Each rear wheel of a robotic mower has a gearmotor inside the sealed body. This piece joins the two and carries the wheel's outer bearing. Distances run outward from the gearbox's face, along the axle.

- Gearbox: pilot 20 h7, 3 mm high; four M3 threads on a 35 mm circle. Their cap screws have an O-ring under the head, since they pass inside the body's O-ring.
- Body: its face is 3 mm out, round a 44 mm bore with an O-ring of 44 × 2; four M4 inserts on a 65 mm circle. The drive goes in from outside.
- Shaft 12 mm. Ball bearing 6901 (24 mm outside, 6 wide) from 13 mm out; lip seal 12 × 24 × 5 outside it.
- The wheel's hub begins 39 mm out.
- Load: 70 N on the tyre, 43 mm out, and 6.7 N m of gear reaction at the motor's peak.
- Wet grass and fertiliser. 8,000 a year.

What matters here is that gearbox pilot, bearing and seal share one axis, or the shaft is forced in two bearings. Turning does that: the 20 mm pilot bore and the 24 mm bearing seat are cut in one chucking. The material is aluminium 6061, anodised against fertiliser with the fits masked.

From the gearbox outward there is a 43.8 mm spigot for the body's bore, a flange 74 mm across and 6 mm thick that closes on the O-ring, and a nose. The bearing seat is 12 mm deep, which takes the bearing and the seal in one plain bore.

The nose is 29 mm across. The M3 screw heads on the 35 mm circle leave 29.5 mm between them, so it can't be much thicker; 2.5 mm of wall remains round the bearing. It ends 25 mm out, well short of the wheel's hub.

The gear's 6.7 N m puts 6.7 / (4 × 0.0325) = 52 N on each M4 screw, which is little.

CAD program (build123d, mm):

```python
"""Drive flange. Joins the gearmotor to the body. z runs outward along the axle from the middle of the mower; the gearbox's face is at z = 121. Its bore takes the gearbox's pilot of 20 h7, in line with the output bearing and lip seal."""

import math
from build123d import *

def circle_of(radius, count, first=0, about=(0, 0)):
    angles = [math.radians(first + 360 * k / count) for k in range(count)]
    return [(about[0] + radius * math.cos(a), about[1] + radius * math.sin(a)) for a in angles]


RIB_DRAFT = math.tan(math.radians(0.6))  # for moulded pieces; all holes here are straight
CLEAR_M3 = 3.4
CLEAR_M4 = 4.5
GEAR_FACE = 121
MOUNT_X = 124
FLANGE_X = 130
NOSE_X = 146
MOUNT_BORE = 44
FLANGE_D = 74
GEAR_SCREWS, FLANGE_SCREWS = circle_of(17.5, 4), circle_of(32.5, 4, 45)
BEARING_X = 134


def outline(corners, inset=0.0, least=0.6):
    """A face in XY through anticlockwise corners (x, y, radius), set in by inset; no radius shrinks under least."""
    points, stops = [Vector(x, y) for x, y, _ in corners], []
    for k, (_, _, radius) in enumerate(corners):
        come, go = (points[k] - points[k - 1]).normalized(), (points[(k + 1) % len(points)] - points[k]).normalized()
        turn = math.atan2(come.cross(go).Z, come.dot(go))
        left, hand = Vector(-come.Y - go.Y, come.X + go.X).normalized(), math.copysign(1, turn)
        corner, r = points[k] + left * (inset / math.cos(turn / 2)), max(radius - hand * inset, least)
        reach, rise = r * math.tan(abs(turn) / 2), r / math.cos(turn / 2) - r
        stops.append([corner - come * reach, corner + left * (hand * rise), corner + go * reach] if radius else [corner])
    edges = []
    for last, stop in zip(stops[-1:] + stops, stops):
        edges += [Edge.make_line(last[-1], stop[0])] + ([Edge.make_three_point_arc(*stop)] if len(stop) > 1 else [])
    return Face(Wire(edges))


def profile(*corners):
    """A half section to revolve about z; corners are (r, z) or (r, z, radius)."""
    return outline([(*c, 0)[:3] for c in corners]).moved(Plane.XZ.location)


def peg(d, root, tip, draft=RIB_DRAFT):
    """A boss or core pin along z, d across at its tip."""
    length = abs(tip - root)
    plane = Plane((0, 0, root), z_dir=(0, 0, tip - root))
    return Solid.make_cone(d / 2 + length * draft, d / 2, length, plane) if draft else Solid.make_cylinder(d / 2, length, plane)


def rod(d, start, end):
    return peg(d, start, end, 0)


FLANGE_SPIGOT, FLANGE_NOSE_D, FLANGE_BORE, BEARING_D = MOUNT_BORE - 0.2, 29, 20, 24

r, nose, spigot, seat = FLANGE_D / 2, FLANGE_NOSE_D / 2, FLANGE_SPIGOT / 2, BEARING_D / 2
with BuildPart() as flange:
    revolve(profile((FLANGE_BORE / 2, GEAR_FACE + 0.5), (FLANGE_BORE / 2 + 0.5, GEAR_FACE), (spigot - 0.5, GEAR_FACE), (spigot, GEAR_FACE + 0.5), (spigot, MOUNT_X), (r, MOUNT_X), (r, FLANGE_X - 0.5), (r - 0.5, FLANGE_X), (nose, FLANGE_X),
                    (nose, NOSE_X - 0.5), (nose - 0.5, NOSE_X), (seat + 0.5, NOSE_X), (seat, NOSE_X - 0.5), (seat, BEARING_X), (FLANGE_BORE / 2, BEARING_X)), Axis.Z)
    for points, d in ((GEAR_SCREWS, CLEAR_M3), (FLANGE_SCREWS, CLEAR_M4)):
        with Locations(*points):
            add(rod(d, GEAR_FACE - 1, FLANGE_X + 1), mode=Mode.SUBTRACT)

result = flange.part
```
